- Holds spring-loaded garden shears shut in a pocket; a finger flicks it open.
- Datum, in mm: hinge axis at the tail of one handle, y toward the other handle, z forward to the jaws.
- Hinge: two ears with 3.0 holes, 12.4 between their inner faces and 16.0 over their outsides.
- Catch: a slot across the other handle's tail, which is 7.5 wide. The loop's cross-piece must sit at y = 23, z = 2.2, and be about 1.6 thick.
- Pull when latched: 6 N.
- It swings about 170° and must stay where it is put when folded forward onto a rim 13 wide.
- It is fitted last, by hand, without tools.
- Rain and damp; 200,000 a year.

With only 6 N to hold, one piece of 1.6 mm spring wire can be hinge, legs and cross-piece. It is bent soft, hardened to a spring temper and plated.

The ends turn outward through the ears and measure 18.6 mm overall, so they stand 1.3 mm proud on each side. The legs are 12.4 mm over their outsides at the hinge, the same as the gap between the ears. They are left a little open in bending, so they press on the ears and friction holds the loop in place. Pinching them together is enough to fit it.

Toward the cross-piece the legs close in slightly, to 8.6 mm between them, which clears the 7.5 mm tail. A 45° bend near the end brings the cross-piece 2.2 mm forward to the catch. All six bends have a 1.6 mm radius on the wire's centre line.

CAD program (OpenSCAD, mm):

```openscad
// Latch loop. Its legs spring outward against the ears, which holds it where it is put.

$fn = 96;
eps = 0.01;

GRIP_W = 16;
WIRE = 1.6;
LOOP_BEND = 1.6;
LOOP_L = 23;
// how far the nose stands forward of the legs, and at what angle
NOSE_REACH = 2.2;
NOSE_BEND = 45;
// half widths
LOOP_END = GRIP_W / 2 + 1.3;
LOOP_ROOT = 5.4;
LOOP_NOSE = 5.1;

// x runs along the loop's hinge, y down its legs, z forward.
function loop_corners() =
    let (
        knee = LOOP_L - NOSE_REACH / tan(NOSE_BEND),
        half = [
            [LOOP_END, 0, 0],
            [LOOP_ROOT, 0, 0],
            [LOOP_NOSE, knee, 0],
            [LOOP_NOSE, LOOP_L, NOSE_REACH]
        ]
    )
    concat(half, [for (i = [3:-1:0]) [-half[i].x, half[i].y, half[i].z]]);

function unit(v) = v / norm(v);
function turn(u, v) = acos(u * v);
function setback(u, v) = LOOP_BEND * tan(turn(u, v) / 2);

// straight wire from a to b
module rod(a, b) {
    d = b - a;
    translate(a)
        rotate([0, acos(d.z / norm(d)), atan2(d.y, d.x)])
            cylinder(d = WIRE, h = norm(d));
}

// wire bent round corner p, from direction u to direction v
module bend(p, u, v) {
    inward = unit(v - (u * v) * u);
    centre = p - setback(u, v) * u + LOOP_BEND * inward;
    axis = cross(-inward, u);
    multmatrix([for (i = [0:2]) [-inward[i], u[i], axis[i], centre[i]]])
        rotate_extrude(angle = turn(u, v))
            translate([LOOP_BEND, 0])
                circle(d = WIRE);
}

module loop() {
    path = loop_corners();
    last = len(path) - 1;
    dirs = [for (i = [0:last - 1]) unit(path[i + 1] - path[i])];
    // the rods reach into the bends by eps, the free ends stay full length
    trims = [for (i = [0:last])
        i == 0 || i == last ? 0 : setback(dirs[i - 1], dirs[i]) - eps];

    union() {
        for (i = [0:last - 1])
            rod(path[i] + trims[i] * dirs[i], path[i + 1] - trims[i + 1] * dirs[i]);
        for (i = [1:last - 1])
            bend(path[i], dirs[i - 1], dirs[i]);
    }
}

loop();
```
